Behind a robot sweeper trails a floating suction bar. A small roller near each end carries it, and catches the machine if someone pulls it over backward.

- Axle: steel shoulder screw, 10 mm diameter, 20 mm between its washer and its head, 20 mm above the floor.
- Normal load: 10 to 15 N each, at up to 0.8 m/s for three hours at a time.
- Worst load: 440 N on one roller, for moments. That is half the weight of the machine, 70 kg with 20 kg of sweepings in it, when it is about to go over and only the two rollers carry it.
- The floor has grit, joints and 15 mm thresholds. Nobody will oil the roller.
- 400 a year.

With the axle 20 mm up, the roller is 40 mm across. The open question is the bearing. A ball bearing this close to the floor would need sealing against grit, and the load doesn't call for one. Even 440 N on the 10 mm axle over 19 mm of bore is only 2.3 MPa, so the roller can be its own bearing.

I turn it from acetal rod, which runs dry on steel. The bore is 10.2 mm, about 0.2 mm over the shoulder. The width is 19.6 mm, which leaves 0.4 mm of end play so that the screw can be tightened fully without gripping the roller.

Both rims have a 3 mm chamfer, which helps it over floor joints taken at an angle and leaves a 13.6 mm tread. The bore's ends are broken by 0.3 mm.

The model, in FreeCAD:

```python
"""Anti-tip roller."""

import FreeCAD as App
import Part
from FreeCAD import Vector

TIP_D = 40
ROLLER_BORE = 10.2


def turned(*points):
    """Revolves the section of (diameter, z) points about z."""
    corners = [Vector(d / 2, 0, z) for d, z in points]
    section = Part.Face(Part.makePolygon(corners + corners[:1]))
    return section.revolve(Vector(0, 0, 0), Vector(0, 0, 1), 360)


d = TIP_D
width = 19.6

result = turned((ROLLER_BORE + 0.6, 0), (d - 6, 0), (d, 3), (d, width - 3), (d - 6, width), (ROLLER_BORE + 0.6, width), (ROLLER_BORE, width - 0.3), (ROLLER_BORE, 0.3))
Part.show(result)
```
